This spindle carries an encoder's glass disc and is fixed straight to the end of a motor's shaft. Zero is the motor shaft's end face; positive is away from the motor.

The motor shaft has a 1:10 taper socket, 9.25 mm at zero and 12 mm deep, with an M4 thread beyond it. An M4 x 50 cap screw pulls the spindle in, and its head must sit between 30 and 33 mm. It must be possible to force the spindle out again from the same side.

Two bearings, 10 x 19 x 5 mm, with a 2 mm spacer between them, occupy 8 to 20 mm. They are bonded on, and an E-clip for a 7 mm groove backs them on the motor's side. The disc has a 12 mm bore and lies on a seat at 26 mm; it is shifted by up to 0.2 mm to centre it before gluing. A fixed board stands 13 mm from the axis just below the disc. 6,000 a year.

To be drawn in and forced out from one side, the spindle is hollow. The M4 screw runs through a 5.1 mm bore. The last 6 mm at the taper's end is threaded M5, so an M5 screw in its place pushes on the socket's floor and frees the taper.

It is turned from 303 stainless bar. Taper and bearing journal are cut in one chucking, which keeps the disc's axis on the motor's. The taper reaches 11 mm into the 12 mm socket and so seats on its flanks.

The journal is 9.98 mm, which leaves a film for the adhesive. A 12 mm shoulder stops the bearings at 20 mm. A 22 mm flange carries the disc and stays 2 mm clear of the board. The neck above it is 11.6 mm, which gives the disc its 0.2 mm each way.

The weakest section is the clip groove, with 18 mm² left. At 1.2 N m the screw pulls about 1,500 N, or 83 MPa there.

The part in OpenSCAD (millimetres):

```openscad
// Encoder shaft. z points away from the motor, and z = 0 lies 1 mm outside the motor shaft's end face: heights here are 1 less than those in the text.

$fn = 96;

FRAME_REAR = -114;
GLUE_GAP = 0.02;
STUB_Z = -122;
TAPER_D = 9.25;
TAPER_RATIO = 10;
SOCKET_DEPTH = 12;
BOSS_H = 9;
ENCODER_BEARING = [10, 19, 5];  // 6800
ENCODER_BEARING_Z = 7;
SPACER_L = 2;
ENCODER_SEAT_END = ENCODER_BEARING_Z + 2 * ENCODER_BEARING[2] + SPACER_L;
TAPER_Z = FRAME_REAR - BOSS_H - STUB_Z;
TAPER_L = SOCKET_DEPTH - 1;
TAPER_RUN = 2;  // the taper runs on outside its socket
SPINDLE_EDGE = 0.3;
SPINDLE_SHOULDER_D = 12;
SPINDLE_FLANGE_D = 22;
SPINDLE_FLANGE_Z = 22.5;
SPINDLE_TOP = 31;
SPINDLE_GROOVE = [7, 0.95];
SPINDLE_BORE = 5.1;
FORCING_THREAD = 5;  // an M5 screw in place of the draw screw forces the taper out
FORCING_L = 6;
DISC_BORE = 12;
DISC_Z = 25;
DISC_SHIFT = 0.2;

// The radius of the encoder's taper, so far inside the shaft's end.
function taper_r(depth) = (TAPER_D - depth / TAPER_RATIO) / 2;

// (diameter, z) from the taper's tip to the draw screw's seat.
function spindle_profile() =
    let (
        d = ENCODER_BEARING[0] - GLUE_GAP,
        neck = DISC_BORE - 2 * DISC_SHIFT,
        tip = TAPER_Z - TAPER_L,
        run = TAPER_RUN,
        c = SPINDLE_EDGE
    )
    [
        [2 * taper_r(TAPER_L) - 2 * c, tip],
        [2 * taper_r(TAPER_L - c), tip + c],
        [2 * taper_r(-run), TAPER_Z + run],
        [d, TAPER_Z + 2 * run],
        [d, ENCODER_SEAT_END],
        [SPINDLE_SHOULDER_D, ENCODER_SEAT_END],
        [SPINDLE_SHOULDER_D, SPINDLE_FLANGE_Z],
        [SPINDLE_FLANGE_D, SPINDLE_FLANGE_Z],
        [SPINDLE_FLANGE_D, DISC_Z],
        [neck, DISC_Z],
        [neck, SPINDLE_TOP - c],
        [neck - 2 * c, SPINDLE_TOP]
    ];

module spindle() {
    d = SPINDLE_GROOVE[0];
    w = SPINDLE_GROOVE[1];
    profile = spindle_profile();
    tip = profile[0][1];

    rotate_extrude()
        difference() {
            polygon(concat(
                [
                    [SPINDLE_BORE / 2, SPINDLE_TOP],
                    [SPINDLE_BORE / 2, tip + FORCING_L],
                    [FORCING_THREAD / 2, tip + FORCING_L],
                    [FORCING_THREAD / 2, tip]
                ],
                [for (p = profile) [p[0] / 2, p[1]]]
            ));
            translate([d / 2, ENCODER_BEARING_Z - w])
                square([d / 2, w]);
        }
}

spindle();
```
